Four times in each robot gripper, a plastic link 3 mm thick with a 4.7 mm eye has to swing freely round an M3 screw that is tightened hard; this piece makes that possible, and 400 are needed a year. At one end of the link it is dropped in from above and clamped onto a flat boss 7 mm across by a button head of 5.7 mm. At the other end it stands on a plastic face that the link mustn't rub on. The pivot carries up to 210 N, swings slowly and gets no oil.

The screw must clamp something other than the link, so the bush is a sleeve slightly longer than the link is thick: 3.3 mm against 3. The 0.3 mm left over is the link's end play. Outside it measures 4.5 mm, which gives the eye 0.1 mm a side, and a 3.1 mm bore fits closely on the M3 screw.

A flange 7 mm across and 0.5 thick lets one shape serve both ends. Dropped in from above, it keeps the link from climbing off; stood on its flange, it holds the link 0.5 mm clear of the plastic face and spreads the clamping over it.

It is turned from C360 brass bar and parted off, and then the flange is faced. Brass machines cleanly and runs dry against plastic, here at 210 / (4.5 × 3) = 16 MPa. A small chamfer leads it into the eye.

CAD program (OpenSCAD, mm):

```openscad
// Pivot bush. The link turns on its sleeve. Over the flat boss it drops into the link's eye, flange up; on the plastic face it stands on its flange.

$fn = 96;

bush_d = 4.5;
bush_l = 3.3;
bush_bore = 3.1;
bush_flange = 7;
bush_flange_t = 0.5;
bush_chamfer = 0.2;
eps = 0.01;

module bush() {
    difference() {
        rotate_extrude()
            polygon([
                [0, -bush_l],
                [bush_d / 2 - bush_chamfer, -bush_l],
                [bush_d / 2, -bush_l + bush_chamfer],
                [bush_d / 2, 0],
                [bush_flange / 2, 0],
                [bush_flange / 2, bush_flange_t],
                [0, bush_flange_t]
            ]);
        translate([0, 0, -bush_l - eps])
            cylinder(d = bush_bore, h = bush_l + bush_flange_t + 2 * eps);
    }
}

bush();
```
